Each toy has two small motors, and each needs a pinion: 200,000 a year.

Measure from the motor's front face, along its shaft. The shaft is 2.0 mm, knurled, and ends at 9.4 mm. A 6.15 mm bearing boss surrounds it up to 1.7 mm. Further out the pinion turns in a channel 6.3 mm wide.

It drives a 27-tooth nylon face gear, module 0.5, 20 degree pressure angle, at a ratio of 3.375. That gear's axis crosses the shaft's direction at right angles, 12 mm from the motor's face. Its teeth lie 6.45 to 7.55 mm from its own axis. Their crests pass 1.75 mm from the shaft's centre and their roots 2.8 mm.

The motor runs at 8,000 rpm and gives 2.5 mN·m when stalled. There is no lubrication after assembly, and noise matters.

27 teeth at 3.375 leave 8 for the pinion. Standard teeth would be undercut at that number, so the profile is shifted outward by a quarter of the module. That lessens the undercut but doesn't end it: a full cure takes 1 - 8 × sin²20°/2 = 0.53 of the module, and would bring the tips almost to a point. The tips stand at 2.6 mm radius, 0.2 mm short of the face gear's roots and 0.55 mm inside the channel.

Acetal runs quietly and dry against nylon, and a tooth this small is cheapest moulded. A stall puts 2.5/2 = 1.25 N on the teeth.

The pinion reaches from 2.3 to 6.3 mm. It clears the bearing boss by 0.6 mm and covers the mating teeth, which lie 4.45 to 5.55 mm from the motor's face, with 2.15 mm to spare at the motor's end and 0.75 mm at the other. That takes up errors in how far it is pressed on.

The bore is 1.95 mm for a press fit on the knurl, with a chamfer at the motor's end. The wall under a tooth gap is only 0.55 mm, so the interference stays at 0.05 mm.

The model, in build123d:

```python
"""Pinion."""

import math
from build123d import *

ADD, CUT = Mode.ADD, Mode.SUBTRACT
SIDES = (1, -1)  # left, right
DRAFT = 0.6
LEAD_IN = 0.3
PINION_BORE = 1.95
MODULE = 0.5
PRESSURE = math.radians(20)
BACKLASH = 0.04
SHIFT = 0.25
PINION_T = 8


def posts(places, d, z0, z1, mode=ADD, draft=DRAFT, on=Plane.XY):
    """Round bosses or cored holes, d across at z0, that narrow toward z1."""
    for x, y in places:
        plane = Plane(on.from_local_coords((x, y, z0)), on.x_dir, on.z_dir * (z1 - z0))
        high, lean = abs(z1 - z0), math.tan(math.radians(draft))
        add(Solid.make_cone(d / 2, d / 2 - high * lean, high, plane) if draft else Solid.make_cylinder(d / 2, high, plane), mode=mode)


def holes(places, d, z0, z1, on=Plane.XY):
    posts(places, d, z0, z1, CUT, 0, on)


def lead_ins(places, d, mouth, way, on=Plane.XY):
    """Chamfers the mouths of bores that run this way from them."""
    posts(places, d + 2 * LEAD_IN, mouth, mouth + way * (LEAD_IN + 0.1), CUT, 45, on)


PINION_Z = (2.3, 6.3)  # from the motor's face


def half_tooth(teeth, shift, radius):
    """Half the angle that an involute tooth spans at a radius, and the pressure angle there."""
    angle = math.acos(min(MODULE * teeth / 2 * math.cos(PRESSURE) / radius, 1))
    return (math.pi / 2 + 2 * shift * math.tan(PRESSURE) - BACKLASH / MODULE) / teeth + math.tan(PRESSURE) - PRESSURE - math.tan(angle) + angle, angle


def spur(teeth, z0, z1):
    """Involute teeth; pinions are shifted out, wheels in."""
    shift, pitch = SHIFT if teeth < 17 else -SHIFT, MODULE * teeth / 2
    root, tip = pitch + MODULE * (shift - 1.2), pitch + MODULE * (shift + (0.95 if shift > 0 else 1))
    foot = max(pitch * math.cos(PRESSURE), root + 0.1)
    flank = lambda k, way, r: Vector(r, 0).rotate(Axis.Z, 360 * k / teeth + way * math.degrees(half_tooth(teeth, shift, r)[0]))
    outline = []
    for k in range(teeth):
        for way in SIDES:
            outline += [Edge.make_line(flank(k, way, root), flank(k, way, foot)), Edge.make_three_point_arc(*(flank(k, way, r) for r in (foot, (foot + tip) / 2, tip)))]
        outline += [Edge.make_line(flank(k, -1, tip), flank(k, 1, tip)), Edge.make_line(flank(k, 1, root), flank(k + 1, -1, root))]
    extrude(Face(Wire(outline)).moved(Pos(0, 0, z0)), z1 - z0, dir=(0, 0, 1))


with BuildPart() as pinion:
    spur(PINION_T, *PINION_Z)
    holes([(0, 0)], PINION_BORE, *PINION_Z)
    lead_ins([(0, 0)], PINION_BORE - 0.2, PINION_Z[0], 1)

result = pinion.part
```
